This is the face half of a toy robot's black helmet, which a child turns by hand and may pull upward with 90 N; 100,000 a year are needed. From the underside of the torso's neck collar, on the neck's axis, the collar is 3.2 mm thick with a 12.2 mm hole that closes round the neck from front and back, a friction ring (9.5 mm inside, 1.5 mm cord) sits 1.6 mm up, and four 0.8 mm wires pass through the neck in a silicone sleeve 6 mm across and 4 mm long. The rear half meets this one on the neck's axis with 1.6 mm pins 15.4 mm to either side at 25.7 mm and a 2.2 mm tapping screw from behind at 33.1 mm; a glued visor, 23.6 mm wide, fills the face from 11.3 to 30.1 mm and has a flange 1.1 mm wide behind the wall, and the whole head may rise 39.7 mm.

The upward pull decides the neck. Half of a 15 mm flange lies under the 12.2 mm hole, so the head can't leave until the torso is opened. At the ring's groove this half has about 25 mm², and even the full 90 N gives only 3.6 MPa.

The groove is 9.7 mm across, which squeezes the ring by 0.25 mm and makes the head stay where it is turned. A 5.5 mm pocket in the bore grips the wires' sleeve.

The shell is ABS, injection moulded, with a 1.2 mm wall. It is pulled straight forward, so ears, crest, chin guard and half the neck come from a two-plate mould, and the visor's window shuts off inside the wall. The window is 0.1 mm larger all round than the visor, which enters from behind. A bevelled frame stands 0.8 mm proud round it. The screw's boss ends in a short spigot that locates the rear half together with the two pins.

CAD program (FreeCAD, mm):

```python
"""Helmet front. Heights (z) count from the ground under the robot: the neck collar's underside is at z = 150.3, on the neck's axis x = y = 0. The face looks toward -y."""

import math
import FreeCAD as App
import Part
from FreeCAD import Vector

FRONT = -1
LEFT, RIGHT = 1, -1
WALL = 1.2
DRAFT, SKIN_DRAFT, CORE_DRAFT = 0.7, 1.2, 0.6
FAR = 34  # beyond every skin, measured from its parting plane
PLAY = 0.2  # of moulded running fits, on the diameter
PILOT_D = 1.7
BOSS_D = 4.4
SPIGOT_D = 3.8
SPIGOT_H = 0.6
NECK_Z = 153.5
BEVEL = 24
INLAY_Y = -18
HELMET = ("zxy", [(153.3, -18.3, 18.3, -19.6, 18.4, 2.3, 2.2), (169.5, -18.7, 18.7, -20, 19, 2.2, 2.2), (188, -18.5, 18.5, -19.8, 18.8, 2.2, 2.2)], (11, "dome"), (15, "dome"))
EAR_Z, EAR = 169, [(15, 7), (19.4, 6.8), (20.1, 6), (20.3, 4.2), (21.1, 3.8), (21.4, 0.8)]
CREST, CREST_H = [(3.4, 179.2), (3.9, 192)], 2
VISOR = [(3.4, 164.6), (4.4, 161.6), (8, 162.4), (10.8, 165.3), (11.8, 171), (10.3, 177), (7, 180.2), (4.2, 180.4), (3.8, 178.6)]
VISOR_FRAME, VISOR_FRAME_H = [(4, 159.2), (9.8, 160.8), (13.2, 164.5), (14.4, 171.5), (12.4, 178.8), (8, 182.4)], 0.8
CHIN, CHIN_Y = [(8, 154.2), (10, 159.6), (4, 159.4), (3.1, 164.2)], 18.2
CHIN_TAB, CHIN_SLOTS_X = [(3.6, 159), (3, 164.3)], (-4.4, 0, 4.4)
NECK_D, NECK_BORE, NECK_FLANGE_D, NECK_FLANGE_Z = 12, 4, 15, (148.4, 150)
SLEEVE_D = 6
SLEEVE_L = 4
SLEEVE_Z = 149.5
SLEEVE_SQUEEZE = 0.25
NECK_RING, NECK_RING_Z = (9.5, 1.5), 151.9  # O-ring
HELMET_SCREW, HELMET_PINS, PIN_D = (0, 183.4), [(-15.4, 176), (15.4, 176)], 1.6
RING_SQUEEZE, RING_GROOVE_W = 0.25, 2


def step_from(point, distance, angle):
    return point[0] + distance * math.cos(math.radians(angle)), point[1] + distance * math.sin(math.radians(angle))


def point(axes, *values):
    return Vector(*[values[axes.index(a)] for a in "xyz"])


def across(pull):
    """The two axes of an outline that is drawn square to the pull, and the pull."""
    return "xyz".replace(pull, "") + pull


def polygon(spots):
    return Part.Wire([Part.makeLine(p, q) for p, q in zip(spots, spots[1:] + spots[:1])])


def spline(points, start, end):
    """A cubic spline through points at the parameters 0, 1, 2..., with the given end derivatives."""
    second, last_but_one = points[0] + start * (1 / 3), points[-1] - end * (1 / 3)
    sums = [p * 6 for p in points[1:-1]]
    sums[0] = sums[0] - second * 1.5
    sums[-1] = sums[-1] - last_but_one * 1.5
    pivots = [3.5] + [4.0] * (len(sums) - 2) + [3.5]
    for i in range(1, len(sums)):
        sums[i] = sums[i] - sums[i - 1] * (1 / pivots[i - 1])
        pivots[i] -= 1 / pivots[i - 1]
    inner = [sums[-1] * (1 / pivots[-1])]
    for i in range(len(sums) - 2, -1, -1):
        inner.append((sums[i] - inner[-1]) * (1 / pivots[i]))
    curve = Part.BSplineCurve()
    curve.buildFromPolesMultsKnots([points[0], second, *inner[::-1], last_but_one, points[-1]], [4] + [1] * len(sums) + [4], [float(k) for k in range(len(points))], False, 3)
    return curve.toShape()


def section(axes, a, b0, b1, c0, c1, n0, n1, slope, tilt, side, base):
    """The half of a superellipse at a, on one side. For draft, its flanks lean in from the parting by slope and its plane by tilt."""
    middle, half = (b0 + b1) / 2, (b1 - b0) / 2
    high, power = (c0 - base, n0) if side < 0 else (c1 - base, n1)
    lean = min(slope * abs(high), 0.6 * half)
    turns = [k * math.pi / 400 for k in range(401)]
    rise = [abs(math.sin(t)) ** (2 / power) if 0 < k < 400 else 0 for k, t in enumerate(turns)]
    fine = [point(axes, a + tilt * abs(high) * r, middle + (half - lean * r) * math.copysign(abs(math.cos(t)) ** (2 / power), math.cos(t)), base + high * r) for t, r in zip(turns, rise)]
    run = [0]
    for p, q in zip(fine, fine[1:]):
        run.append(run[-1] + (q - p).Length)
    points, i = [fine[0]], 0
    for k in range(1, 12):
        s = run[-1] * k / 12
        while run[i + 1] <= s:
            i += 1
        points.append(fine[i] + (fine[i + 1] - fine[i]) * ((s - run[i]) / (run[i + 1] - run[i])))
    points.append(fine[-1])
    ways = [point(axes, way * tilt * abs(high), -lean, way * high).normalize() * (run[-1] / 12) for way in (1, -1)]
    return Part.Wire([spline(points, *ways), Part.makeLine(point(axes, a, b0, base), point(axes, a, b1, base))])


def closing(row, depth, how):
    """Rows that close an end over depth, as a dome or flat with an edge of that radius."""
    a, b0, b1, c0, c1, *fullness = row
    middle, rows = (b0 + b1) / 2, []
    for f in (0.14, 0.22, 0.3, 0.4, 0.5, 0.6, 0.7, 0.8, 0.87, 0.93, 0.97, 0.99, 1):
        k, edge = (f, 0) if how == "dome" else (1, abs(depth) * (1 - f))
        rows.append((a + depth * (1 - math.sqrt(1 - f * f)), middle + (b0 - middle) * k + edge, middle + (b1 - middle) * k - edge, c0 * k + edge, c1 * k - edge, *fullness))
    return rows


def evenly(rows):
    """Rows at even steps, on curves that pass through the given ones without overshoot."""
    steps = [math.hypot(q[0] - p[0], max(abs(v - u) for u, v in zip(p[1:5], q[1:5]))) for p, q in zip(rows, rows[1:])]
    rates = [[(v - u) / h for u, v in zip(p, q)] for p, q, h in zip(rows, rows[1:], steps)]
    slopes = [rates[0], *([2 * u * v / (u + v) if u * v > 0 else 0 for u, v in zip(p, q)] for p, q in zip(rates, rates[1:])), rates[-1]]
    out, count = [], min(max(round(sum(steps) / 2.5), 14), 32)
    for i in range(count):
        s, k = i * sum(steps) / (count - 1), 0
        while k < len(steps) - 1 and s > steps[k]:
            s, k = s - steps[k], k + 1
        t, h = s / steps[k], steps[k]
        out.append([(1 + 2 * t) * (1 - t) ** 2 * p + t * (1 - t) ** 2 * h * u + t * t * (3 - 2 * t) * q + t * t * (t - 1) * h * v for p, q, u, v in zip(rows[k], rows[k + 1], slopes[k], slopes[k + 1])])
    return out


LOFTS = {}


def body(form, side, inset=0, past=0):
    """The lofted half of a form on one side of its parting, less inset all round. A room runs past the parting and past open ends."""
    key = (repr(form), side, inset, past)
    if key not in LOFTS:
        axes, rows, start, end = form
        near = lambda rows, k: (rows[max(k - 1, 0)], rows[min(k + 1, len(rows) - 1)])
        slope = lambda pair, i: (pair[1][i] - pair[0][i]) / (pair[1][0] - pair[0][0])
        rows = [(r[0], *[r[i] + inset * math.hypot(1, slope(near(rows, k), i)) * (1 if i % 2 else -1) for i in range(1, 5)], *r[5:]) for k, r in enumerate(rows)]
        for way, how in ((1, start), (-1, end)):
            first, *rest = rows[::way]
            first = (first[0] + way * (inset if how else -past), *first[1:])
            rows = ((closing(first, way * max(how[0] - inset, 1), how[1]) if how else [first]) + rest)[::way]
        rows = evenly(rows)
        steep = [min(math.hypot(1, max(abs(slope(near(rows, k), i)) for i in (1, 2))), 4) for k in range(len(rows))]
        draft = math.tan(math.radians(SKIN_DRAFT))
        sections = [section(axes, *r, draft * steep[k], draft * (1 - 2 * k / (len(rows) - 1)), side, -side * past) for k, r in enumerate(rows)]
        LOFTS[key] = Part.makeLoft(sections, True, False, False, 8)
    return LOFTS[key]


def room(form, side, inset=WALL):
    return body(form, side, inset, 0.6)


def both_sides(half):
    """A whole outline from the half of it that lies at +x."""
    return [*half, *[(-p[0], *p[1:]) for p in half[::-1]]]


def rect(a0, a1, b0, b1):
    return [(a0, b0), (a1, b0), (a1, b1), (a0, b1)]


def grown(outline, by):
    """An outline whose sides are moved outward."""
    turn = math.copysign(1, sum(p[0] * q[1] - p[1] * q[0] for p, q in zip(outline, outline[1:] + outline[:1])))
    normal = lambda p, q: (turn * (q[1] - p[1]) / math.dist(p, q), turn * (p[0] - q[0]) / math.dist(p, q))
    out = []
    for o, p, q in zip(outline[-1:] + outline[:-1], outline, outline[1:] + outline[:1]):
        m, n = normal(o, p), normal(p, q)
        k = by / (1 + m[0] * n[0] + m[1] * n[1])
        out.append((p[0] + k * (m[0] + n[0]), p[1] + k * (m[1] + n[1])))
    return out


def strip(p, q, width):
    """The outline of a bar from p to q."""
    way = math.degrees(math.atan2(q[1] - p[1], q[0] - p[0]))
    return [step_from(p, width / 2, way - 90), step_from(q, width / 2, way - 90), step_from(q, width / 2, way + 90), step_from(p, width / 2, way + 90)]


def contour(pull, outline, level, radius):
    spots = [point(across(pull), *p, level) for p in outline]
    if not radius:
        return polygon(spots)
    corners = []
    for o, p, q in zip(spots[-1:] + spots[:-1], spots, spots[1:] + spots[:1]):
        u, v = (o - p).normalize(), (q - p).normalize()
        half = u.getAngle(v) / 2
        leg = min(radius / math.tan(half), 0.45 * (o - p).Length, 0.45 * (q - p).Length)
        corners.append((p + u * leg, p + (u + v).normalize() * (leg * (1 - math.sin(half)) / math.cos(half)), p + v * leg))
    return Part.Wire([e for c, d in zip(corners, corners[1:] + corners[:1]) for e in (Part.Arc(*c).toShape(), Part.makeLine(c[2], d[0]))])


def prism(pull, outline, start, end, draft=DRAFT, radius=0, true_at=None):
    """An extrusion along the pull that narrows from start to end by draft, or widens if this is negative."""
    taper = math.tan(math.radians(draft)) * math.copysign(1, end - start)
    true_at = start if true_at is None else true_at
    return Part.makeLoft([contour(pull, grown(outline, (true_at - level) * taper), level, radius) for level in (start, end)], True, True)


def post(pull, at, d, start, end, draft=0):
    """A round post or core pin along the pull, d across at start. Its seam faces the helmet's wall."""
    long = abs(end - start)
    solid = Part.makeCone(d / 2, d / 2 - long * math.tan(math.radians(draft)), long) if draft else Part.makeCylinder(d / 2, long)
    way, seam = point(across(pull), 0, 0, end - start), point(across(pull), at[0], at[1] - EAR_Z, 0)
    solid.Placement = App.Placement(point(across(pull), *at, start), App.Rotation(seam, way.cross(seam), way, "ZXY"))
    return solid


def turned(axis, at, profile, way=1):
    """A solid of revolution about an axis through at; the profile is (along, radius)."""
    spots = [(profile[0][0], 0)] * bool(profile[0][1]) + list(profile) + [(profile[-1][0], 0)] * bool(profile[-1][1])
    face = Part.Face(polygon([point(across(axis), at[0] + 0.6 * r, at[1] + 0.8 * r, way * a) for a, r in spots]))
    return face.revolve(point(across(axis), *at, 0), point(across(axis), 0, 0, 1), 360)


def half_space(pull, side, start=0):
    return prism(pull, rect(-120, 120, -120, 220), side * start, side * 60, 0)


def relief(form, side, height, outline, radius=0, reach=FAR, true_at=None):
    """A panel that stands out from a form's skin."""
    return body(form, side, -height).common(prism(form[0][2], outline, 0, side * reach, DRAFT, radius, true_at))


def depth_of(solid, x, z):
    """How far a front skin stands before the parting at x, z."""
    return max(-v.Y for v in Part.makeLine(Vector(x, 0, z), Vector(x, -FAR, z)).common(solid).Vertexes)


def armour(form, height, half, radius=0):
    """A panel with bevelled edges on a front skin."""
    outline = both_sides(half)
    depths, middle = [depth_of(body(form, FRONT), *p) for p in outline], (min(p[1] for p in half) + max(p[1] for p in half)) / 2
    apex = max(depths) + sum(math.dist(p, (0, middle)) for p in outline) / len(outline) / math.tan(math.radians(BEVEL))
    ring = lambda level: [(x * (apex - level) / (apex - c), middle + (z - middle) * (apex - level) / (apex - c)) for (x, z), c in zip(outline, depths)]
    levels = min(depths) - 1, max(depths) + 0.7 * (apex - max(depths))
    pyramid = Part.makeLoft([contour("y", ring(level), -level, radius * (apex - level) / (apex - levels[0])) for level in levels], True, True)
    return body(form, FRONT, -height).common(pyramid)


def pilot_boss(pull, at, side):
    return post(pull, at, BOSS_D, -side, side * FAR, -0.6)


def pilot_hole(pull, at, side, depth):
    return turned(pull, at, [(-2, PILOT_D / 2 + 0.6), (0.4 - SPIGOT_H, PILOT_D / 2 + 0.03), (depth, PILOT_D / 2 + 0.02 - depth * math.tan(math.radians(CORE_DRAFT)))], side)


def spigot(pull, at, side):
    """The end of a pilot boss, which locates in the other half."""
    return post(pull, at, SPIGOT_D, side * 0.5, -side * SPIGOT_H, 3)


def rib(pull, p, q, side, thick):
    """A rib from near the parting to the wall."""
    return prism(pull, strip(p, q, thick), -side, side * FAR, -0.55)


def visor_window():
    return prism("y", grown(both_sides(VISOR), 0.1), -4, -FAR, DRAFT, 1, INLAY_Y)


def neck_bore():
    """The wires' way, with a pocket that squeezes their sleeve."""
    way, pocket, top = NECK_BORE / 2, SLEEVE_D / 2 - SLEEVE_SQUEEZE, SLEEVE_Z + SLEEVE_L
    return turned("z", (0, 0), [(NECK_FLANGE_Z[0] - 1, way), (SLEEVE_Z - 0.1, way), (SLEEVE_Z, pocket), (top, pocket), (top + 0.1, way), (158, way)])


def helmet_front(inside):
    """Skull, ears, crest and flanged neck of the front half, hollow but for the given bosses."""
    groove, neck, (low, high) = (NECK_D + PLAY) / 2 - NECK_RING[1] + RING_SQUEEZE, NECK_D / 2, NECK_FLANGE_Z
    stem = [(low + 0.2, NECK_BORE / 2 - 1), (low, NECK_BORE / 2 + 0.3), (low + 0.15, NECK_FLANGE_D / 2), (high - 0.1, NECK_FLANGE_D / 2), (high, neck),
            (NECK_RING_Z - RING_GROOVE_W / 2 - 0.04, neck), (NECK_RING_Z - RING_GROOVE_W / 2, groove), (NECK_RING_Z + RING_GROOVE_W / 2, groove), (NECK_RING_Z + RING_GROOVE_W / 2 + 0.04, neck), (155, neck)]
    half = body(HELMET, FRONT)
    for piece in (turned("z", (0, 0), stem), turned("x", (0, EAR_Z), EAR, LEFT), turned("x", (0, EAR_Z), EAR, RIGHT)):
        half = half.fuse(piece.common(half_space("y", FRONT)))
    half = half.fuse(relief(HELMET, FRONT, CREST_H, both_sides(CREST)))
    half = half.fuse(armour(HELMET, VISOR_FRAME_H, VISOR_FRAME, 2))
    half = half.fuse(relief(HELMET, FRONT, VISOR_FRAME_H + 0.8, both_sides(CHIN_TAB), true_at=-19))
    chin = ("zxy", [(CHIN[0][1], -CHIN[0][0], CHIN[0][0], 1.6 - CHIN_Y, 5, 3, 3), (CHIN[1][1], -CHIN[1][0] - 1, CHIN[1][0] + 1, -CHIN_Y, 5, 3, 3)], None, None)
    half = half.fuse(body(chin, FRONT))
    half = half.common(half_space("y", FRONT, 0.005))  # one flat face all along the parting
    for x in CHIN_SLOTS_X:
        half = half.cut(prism("y", rect(x - 0.7, x + 0.7, CHIN[0][1] + 0.8, CHIN[1][1] - 1), 2.4 - CHIN_Y, -FAR, -1))

    hollow = room(HELMET, FRONT).fuse(turned("x", (0, EAR_Z), [(-18.8, 0.8), (-18.4, 4.4), (18.4, 4.4), (18.8, 0.8)]))
    for piece in [*inside, *[post("y", at, 3.6, -FRONT, FRONT * FAR, -1) for at in HELMET_PINS], rib("y", HELMET_SCREW, (0, 190), FRONT, 2)]:
        hollow = hollow.cut(piece)
    hollow = hollow.cut(prism("y", rect(-NECK_FLANGE_D / 2, NECK_FLANGE_D / 2, NECK_Z - 1, NECK_Z + 2.3), -FRONT, FRONT * FAR, -0.6))  # root of the neck
    return half.cut(hollow).cut(neck_bore())


shell = helmet_front([pilot_boss("y", HELMET_SCREW, FRONT)])
shell = shell.fuse(spigot("y", HELMET_SCREW, FRONT))
for hole in [visor_window(), pilot_hole("y", HELMET_SCREW, FRONT, 9), *[post("y", at, PIN_D + PLAY, 1, -2.8) for at in HELMET_PINS]]:
    shell = shell.cut(hole)

result = shell
Part.show(result)
```
